Two power leads of 6.5 mm, a 3 mm signal lead and a 6 mm spray hose run through the folding joint of a drone's arm. Side by side they fill a circle of about 20 mm. The joint's two metal halves have 36 mm bores, which end in square edges at the hinge. When the arm folds by up to 138 degrees, the lines are drawn over those edges.

Protect the lines on both sides of each of the four joints. In the inboard half, a full 36 mm bore is free for 8.5 mm back from the hinge. In the outboard half only half of the bore's circle is there to hold your part; as the joint closes, the inboard half brings the other half of the circle, also 36 mm, round it. The two parts must not touch when the joint closes. 960 a year.

The danger is a square metal edge under a moving lead, so each bore gets a ring with a round mouth. PA12 slides well and is softer than the metal, and printing makes the shape without a mould.

The ring is 8 mm long, so it can sit 0.5 mm back from the hinge in the 8.5 mm that is free, and the two rings stay apart. Outside it measures 35.5 mm, which leaves 0.25 mm a side for glue in the 36 mm bore. A closer fit of 0.05 mm a side is too little for a printed ring: PA12 comes out within about 0.3 mm, so a ring of 35.9 mm can reach 36.2 mm, and then it won't go in, or it keeps the joint from closing. From 35.5 mm the largest ring measures 35.8 mm, and the smallest leaves 0.4 mm a side, so the glue is a gap-filling epoxy. In the outboard half the ring is held down in its half circle until the glue sets, and no glue is left on its free side, so that the inboard half closes round it without touching. Glue suits the outboard half, where half a circle couldn't hold a press fit.

The 24 mm bore leaves about 2 mm round the lines. Its lips have a 3.5 mm radius at both ends, nearly the whole length of the ring, so it can go in either way round.

The part in CadQuery (millimetres):

```python
"""Fold liner."""

import cadquery as cq

LINER_BORE = 24
LINER_L = 8
SOCKET_BORE = 36

d, lip = SOCKET_BORE - 0.5, LINER_L / 2 - 0.5  # printed PA12 varies by 0.3 mm; epoxy fills the gap
liner = (
    cq.Workplane("XY")
    .circle(d / 2)
    .circle(LINER_BORE / 2)
    .extrude(LINER_L)
    .faces("<Z or >Z")
    .edges(cq.selectors.RadiusNthSelector(-1))
    .chamfer(0.5)
    .faces("<Z or >Z")
    .edges(cq.selectors.RadiusNthSelector(0))
    .fillet(lip)
)

result = liner
```
